Please close the underside of a robot's cast-iron base. A motor and wiring go in from below, and afterwards dirt and mice should stay out.

The base stands on its rim. A recess, 6 mm deep, is milled into its underside, 249 long and 196 wide with 12 mm corners. Measured forward from the waist axis it runs from -141 to 108, and it is centred across. Its floor has M4 threads at -110, -15 and 80, each 88 mm either side of centre. Nothing may stick out below the rim, or the base would rock. There is no load. It is never seen, but floors get mopped. 1,000 a year.

With no load and a flat seat, plain sheet will do: 2 mm DC01, cut by laser. Nobody sees it and the floor may be wet, so it is zinc plated. It is tumbled first, because a fitter handles it.

The outline is the recess less 1 mm all round, 247 × 194 with 11 mm corners, so it drops in despite small errors in milling. Six 4.5 mm holes match the threads.

The depth is what matters. Sheet and button heads together take 4.2 of the 6 mm, so 1.8 mm remain above the floor and the base stands on its rim alone.

The part in FreeCAD (millimetres):

```python
"""Bottom plate."""

import FreeCAD as App
import Part
from FreeCAD import Vector

CLEARANCE = {3: 3.4, 4: 4.5, 5: 5.5, 6: 6.6, 8: 9, 10: 11}


def grid(us, vs):
    return [(u, v) for u in us for v in vs]


def oblong(u0, u1, v0, v1, r, thickness):
    """A flat piece on z = 0 with rounded corners."""
    block = Part.makeBox(u1 - u0, v1 - v0, thickness, Vector(u0, v0, 0))
    corners = [e for e in block.Edges if e.BoundBox.ZLength > thickness / 2]
    return block.makeFillet(r, corners)


HATCH = (-141, 108, -98, 98, 12)
HATCH_BOLTS = grid((-110, -15, 80), (-88, 88))

thickness = 2
by = 1

u0, u1, v0, v1, r = HATCH
sheet = oblong(u0 + by, u1 - by, v0 + by, v1 - by, r - by, thickness)

d = CLEARANCE[4]
holes = [Part.makeCylinder(d / 2, thickness + 2, Vector(u, v, -1)) for u, v in HATCH_BOLTS]

result = sheet.cut(Part.makeCompound(holes))
Part.show(result)
```
